This is the base of a 115 kg indoor robot; everything else is built on it. Datum: midway between the drive wheels, x rearward, y sideways, mm.

1. Stay within the 770 x 572 plan (corners R85, front bowed R1580), underside at least 40 above the floor.
2. Castors at (±265,±210), housed on top, need a clear radius of 55.
3. Wheels and their blocks pass through at x ±70, |y| 132–236; motor leads dip into it, in to |y| 112, as the wheel drops. Drive units hang below on M8 at (±88,±140) and (±88,±245).
4. Uprights, M8: (-200,±92), (150,±215), (352,±140).
5. M6: tray (108,±110), (296,±110); battery (±55,±116), (±142,±55).
6. M5, covers: (-362,±123), (-175,±268), (-5,±268), (180,±268), (367,±184).
7. M4: (-240,±69), (-170,±69), (-305,±30), (±92,±205), (-352,±148), (-352,±178). Sensors look down at (-352,±163) through 12 mm lenses.
8. Each castor pushes up with 400 N, each drive unit with 270 N.
9. 200 a year.

One flat plate takes every interface. It is laser cut, which needs no press tool. I use 8 mm S235. That gives the M8 screws of the drive units a full diameter of thread, so they go in from below without nuts, and it puts about 21 kg low in the robot.

The outline is set 8 mm inside the plan, back from the covers. Castor holes are 116 mm across, 3 mm more in radius than the castors need. Each wheel opening leaves 6 mm before and behind the tyre, with 5 mm corner radii, and a 24 mm notch gives the motor leads room as the wheel drops. Outside the opening a strip 36 mm wide remains.

The uprights' screws are countersunk from below, so nothing hangs under the plate there. Holes are drilled and tapped in a jig after cutting.

The model, in CadQuery:

```python
"""Bottom plate."""

import math
import cadquery as cq


def sin(degrees):
    return math.sin(math.radians(degrees))


def cos(degrees):
    return math.cos(math.radians(degrees))


def both(*points):
    """Each point on the left side, then on the right."""
    return [(x, side * y) for x, y in points for side in (-1, 1)]


def corners(x, y):
    return both((-x, y), (x, y))


def shifted(centre, points):
    return [(centre[0] + x, centre[1] + y) for x, y in points]


CLEAR = {3: 3.4, 4: 4.5, 5: 5.5, 6: 6.6, 8: 9, 10: 10.5}  # clearance holes
SINK = {6: 13.5, 8: 18}  # countersinks for ISO 10642
LENGTH = 770
WIDTH = 572
FRONT, REAR, SIDE = -LENGTH / 2, LENGTH / 2, WIDTH / 2
CORNER_R, BOW_R, BOW_ANGLE = 85, 1580, 7.5
CORNER_Y = SIDE - CORNER_R
BOW_FLAT = (CORNER_Y - (BOW_R - CORNER_R) * sin(BOW_ANGLE)) / cos(BOW_ANGLE)
CORNER_X = FRONT + BOW_R - (BOW_R - CORNER_R) * cos(BOW_ANGLE) + BOW_FLAT * sin(BOW_ANGLE)
BASE_Z, BASE_T, BASE_INSET = 55, 8, 8  # top of the bottom plate
UNDER_BASE = BASE_Z - BASE_T
BRACKET_HOLE = 18
SKIRT_BRACKETS = [((x, side * SIDE), 90 * side) for x in (-5, 180) for side in (-1, 1)] + [((REAR, y), 0) for y in (-184, 184)]
CAMERA_SCREW = 30
LIP_BOW_ANGLE = 4.5
LIP_SIDE_X = -175
CAMERA_FOOT_X = -305
FLOOR_SENSORS = both((-352, 163))
FLOOR_LENS = 12
FLOOR_SENSOR_EARS = both((0, 15))
UPRIGHTS = both((-200, 92), (150, 215), (352, 140))
TRAY_X = (70, 332)
SLIDE_L = 260
SLIDE_HOLES = [(-94, 110), (94, 110)]
STRAP_X = 55
STRAP_SCREW = 116
STOP_SCREW = (142, 55)
SLIDE_X = TRAY_X[1] - SLIDE_L / 2
CASTOR_AT = corners(265, 210)
WELL_D = 116
WHEEL_D = 140
WHEEL_Y = 205
HUB_ENDS = (-35, 31)
ROD_Y = 150
BLOCK_W = 36
DRIVE_SCREWS = [(x, y) for x in (-88, 88) for y in (140, 245)]
WHEEL_GAP, LEAD_NOTCH = 6, (12, 106)
ARCH_SCREW = 92
EAR = 12
UNITS = {"driver": ((-205, 0, BASE_Z), (97, 126, 31), (-35, 35))}
DOWN = (0, 0, -1)


def unit_screws(name):
    place, case, rows = UNITS[name]
    return shifted(place, both(*[(x, (case[1] + EAR) / 2) for x in rows]))


DRIVE_PLATE_SCREWS, ARCH_SCREWS = both(*DRIVE_SCREWS), corners(ARCH_SCREW, WHEEL_Y)
FLOOR_SENSOR_SCREWS = [at for centre in FLOOR_SENSORS for at in shifted(centre, FLOOR_SENSOR_EARS)]
PILLARS = both(*shifted((SLIDE_X, 0), SLIDE_HOLES))
STRAP_SCREWS = corners(STRAP_X, STRAP_SCREW) + corners(*STOP_SCREW)
CAMERA_FOOT_SCREWS = both((CAMERA_FOOT_X, CAMERA_SCREW))
BASE_UNIT_SCREWS = unit_screws("driver") + CAMERA_FOOT_SCREWS + FLOOR_SENSOR_SCREWS + ARCH_SCREWS
LIP_BRACKETS = [((LIP_SIDE_X, side * SIDE), 90 * side) for side in (-1, 1)] + [
    ((FRONT + BOW_R * (1 - cos(LIP_BOW_ANGLE)), side * BOW_R * sin(LIP_BOW_ANGLE)), 180 - side * LIP_BOW_ANGLE) for side in (-1, 1)]
SKIRT_SCREWS = [(x - BRACKET_HOLE * cos(turn), y - BRACKET_HOLE * sin(turn)) for (x, y), turn in SKIRT_BRACKETS + LIP_BRACKETS]


def on_arc(centre, radius, angle):
    return (centre[0] + radius * cos(angle), centre[1] + radius * sin(angle))


def plan(inset, z):
    """The chassis seen from above: a bowed front and four round corners."""
    tail = [on_arc((REAR - CORNER_R, CORNER_Y), CORNER_R - inset, a) for a in (0, 45, 90)]
    nose = [on_arc((CORNER_X, CORNER_Y), CORNER_R - inset, a) for a in (90, 135 - BOW_ANGLE / 2, 180 - BOW_ANGLE)]
    bow = [on_arc((FRONT + BOW_R, 0), BOW_R - inset, a) for a in (180 - BOW_ANGLE, 180, 180 + BOW_ANGLE)]
    low_tail = [(x, -y) for x, y in tail]
    low_nose = [(x, -y) for x, y in nose]
    return (
        cq.Workplane("XY", origin=(0, 0, z))
        .moveTo(*tail[0])
        .threePointArc(tail[1], tail[2])
        .lineTo(*nose[0])
        .threePointArc(nose[1], nose[2])
        .lineTo(*bow[0])
        .threePointArc(bow[1], bow[2])
        .lineTo(*low_nose[2])
        .threePointArc(low_nose[1], low_nose[0])
        .lineTo(*low_tail[2])
        .threePointArc(low_tail[1], low_tail[0])
        .close()
    )


x, outer = WHEEL_D / 2 + WHEEL_GAP, WHEEL_Y + HUB_ENDS[1] + WHEEL_GAP
inner = ROD_Y - BLOCK_W / 2 - 3

# wheel opening with its notch for the motor leads
opening = (
    cq.Workplane("XY", origin=(0, 0, UNDER_BASE))
    .polyline([
        (-x, outer), (-x, inner),
        (-LEAD_NOTCH[0], inner), (-LEAD_NOTCH[0], LEAD_NOTCH[1]),
        (LEAD_NOTCH[0], LEAD_NOTCH[1]), (LEAD_NOTCH[0], inner),
        (x, inner), (x, outer),
    ])
    .close()
    .extrude(BASE_T)
    .edges("|Z")
    .fillet(5)
)

plate = (
    plan(BASE_INSET, BASE_Z)
    .extrude(-BASE_T)
    .cut(opening)
    .cut(opening.mirror("XZ"))
    .pushPoints(CASTOR_AT).hole(WELL_D)
    .pushPoints(FLOOR_SENSORS).hole(FLOOR_LENS + 2)
    .pushPoints(DRIVE_PLATE_SCREWS).hole(8)
    .pushPoints(PILLARS).hole(CLEAR[6])
    .pushPoints(SKIRT_SCREWS).hole(CLEAR[5])
    .pushPoints(STRAP_SCREWS).hole(6)
    .pushPoints(BASE_UNIT_SCREWS).hole(4)
)

# uprights are screwed on from below
underside = cq.Workplane(cq.Plane(origin=(0, 0, UNDER_BASE), xDir=(1, 0, 0), normal=DOWN))
plate = (
    plate.copyWorkplane(underside)
    .pushPoints([(px, -py) for px, py in UPRIGHTS])
    .cskHole(CLEAR[8], SINK[8], 90)
)

result = plate
```
